A hand-set swivel in a prosthetic upper arm is held by friction. This plate spreads the spring load on the fixed collar. Heights are from the collar's upper face.

1. Under the plate goes a bonded friction washer, 43 × 35.4 × 0.5 mm.
2. Four shoulder screws, 5 mm diameter on a 13 mm radius, turn with the lower arm. They pass through the plate and must turn it with them. The undersides of their heads are at height 5.7.
3. A stack of disc springs, 10 mm across, sits under each head. It gives 155 N when squeezed to 2.2 mm.
4. A brake screw with a 4 mm tip presses radially on the plate's edge, centred at height 4, and adds 3 N m to the washer's 1.5.
5. A sleeved cable needs a 12 mm hole in the centre.
6. The plate sits in a 45 mm bore, with some sweat. Twelve a year.

Thickness comes first, because it sets the spring load. Between the collar and the screw heads there is 5.7 mm. The washer takes 0.5 and the springs need 2.2, which leaves 3.0 mm for the plate.

That is stiff enough. The springs push 6.7 mm inside the washer's mean radius. With the holes taken out, 61 mm of section remain on the spring circle: 620 N × 6.7 mm / 61 mm gives 68 N mm per mm, or about 45 MPa, low for brass.

A 3 mm edge would reach only height 3.5, and the brake screw's tip is centred at 4. So the outer 3 mm of the plate rises into a rim 6 mm tall, which backs the whole tip. The rim's 38 mm inside clears the springs by 1 mm.

The plate is turned from C360, 44 mm across. Its four 5.05 mm holes slide on the shoulders; the 4.5 N m puts about 87 N on each. The brake screw also pushes the plate sideways onto them: at a friction of about 0.2, its 3 N m at 22 mm radius takes a push of about 680 N. Should one hole carry all of that, it bears about 50 MPa on 5 × 3 mm, still low for brass.

The part in FreeCAD (millimetres):

```python
"""Pressure plate. Z = 0 is its underside, which lies on the washer at height 0.5."""

import math
import FreeCAD as App
import Part
from FreeCAD import Vector

PLATE_THICK = 3
LEAD_BORE = 12
PLATE_D = 44
PLATE_RIM = (3, 6)
SPRING_CIRCLE = 13
SHOULDER_HOLE = 5.05
Z = Vector(0, 0, 1)


def spun(profile):
    """The solid of revolution about Z of corners (radius, z)."""
    points = [Vector(r, 0, z) for r, z in profile]
    face = Part.Face(Part.makePolygon(points + points[:1]))
    return face.revolve(Vector(0, 0, 0), Z, 360)


PLATE_PROFILE = [
    (LEAD_BORE / 2, 0), (PLATE_D / 2 - 0.4, 0), (PLATE_D / 2, 0.4), (PLATE_D / 2, PLATE_RIM[1] - 0.4), (PLATE_D / 2 - 0.4, PLATE_RIM[1]),
    (PLATE_D / 2 - PLATE_RIM[0], PLATE_RIM[1]), (PLATE_D / 2 - PLATE_RIM[0], PLATE_THICK), (LEAD_BORE / 2, PLATE_THICK),
]

# Four shoulder screws, driven home, key it and set four stacks of disc springs: 0.6 of travel and 620 N, of which 0.1 of wear costs a seventh.
# Its friction washer and a greased face under the collar together slip at 3 N m, which the limb can take; the brake screw on its rim raises that to 6, from outside.
# Arm and payload ask 2.4 N m at a lean of 25 degrees, and 5.6 with the upper arm held level
plate = spun(PLATE_PROFILE)
for i in range(4):
    angle = math.radians(90 * i)
    centre = Vector(SPRING_CIRCLE * math.cos(angle), SPRING_CIRCLE * math.sin(angle), 0)
    plate = plate.cut(Part.makeCylinder(SHOULDER_HOLE / 2, PLATE_THICK, centre, Z))

result = plate
Part.show(result)
```
